Users of a spoke tension meter correct its spring force with this part, using fingers only.

- It runs in an M4 x 0.7 thread through an 8 mm stud; the stud's axis is the datum.
- A spring leg of 2 mm round wire crosses the screw's axis at right angles. The wire's centre is normally 12.9 mm from the datum. The leg pushes toward the stud with up to 33 N.
- The leg must be movable 4.9 mm each way.
- The setting must hold through 100,000 uses, with no separate lock.
- The tool's rearmost face is 4.8 mm behind the screw's axis.
- Steel wire rubs on it; hands are oily.
- 4,000 a year.

The spring leg can do the locking itself. I mill a 90° vee, 1.5 mm deep, across the head. The wire settles in it and must climb its flanks before the screw can turn, so it clicks home every half turn. Each click moves the leg 0.35 mm.

The head is a knurled knob 9 mm across and 4 mm high: large enough for fingers, and 0.3 mm inside the tool's rear face. In the vee, the wire's centre is 3.9 mm above the knob's underside, which puts the underside 9.0 mm from the datum. It can go in 5 mm before it meets the stud.

The shank is 16 mm long. With the screw 4.9 mm out, about 5.6 mm of full thread is still engaged. A relief under the head, 3 mm across, lets the thread finish cleanly. Nothing stops the screw if it is wound out further.

Because wire rubs on it, it is turned from 42CrMo4 and nickel plated.

The part in OpenSCAD (millimetres):

```openscad
// Calibration screw. z = 0 is the knob's underside, normally 9.0 mm from the stud's axis; the shank points down, into the stud.

$fn = 96;

EDGE = 0.3;  // chamfer on turned pieces
CAL_THREAD = 4;
CAL_L = 16;
CAL_RELIEF_D = 3;
CAL_RELIEF_W = 1.5;
CAL_POINT = 0.5;
KNOB_D = 9;
KNOB_H = 4;
VEE_DEPTH = 1.5;  // 90 degrees

module screw() {
    rotate_extrude()
        polygon([
            [0, KNOB_H],
            [KNOB_D / 2 - EDGE, KNOB_H],
            [KNOB_D / 2, KNOB_H - EDGE],  // knurled
            [KNOB_D / 2, 0],
            [CAL_RELIEF_D / 2, 0],
            [CAL_RELIEF_D / 2, -CAL_RELIEF_W],
            [CAL_THREAD / 2, -CAL_RELIEF_W],
            [CAL_THREAD / 2, -CAL_L + CAL_POINT],
            [CAL_THREAD / 2 - CAL_POINT, -CAL_L],
            [0, -CAL_L]
        ]);
}

module vee() {
    translate([0, 0, KNOB_H])
        rotate([90, 0, 0])
            linear_extrude(2 * KNOB_D, center = true)
                circle(r = VEE_DEPTH, $fn = 4);
}

difference() {
    screw();
    vee();
}
```
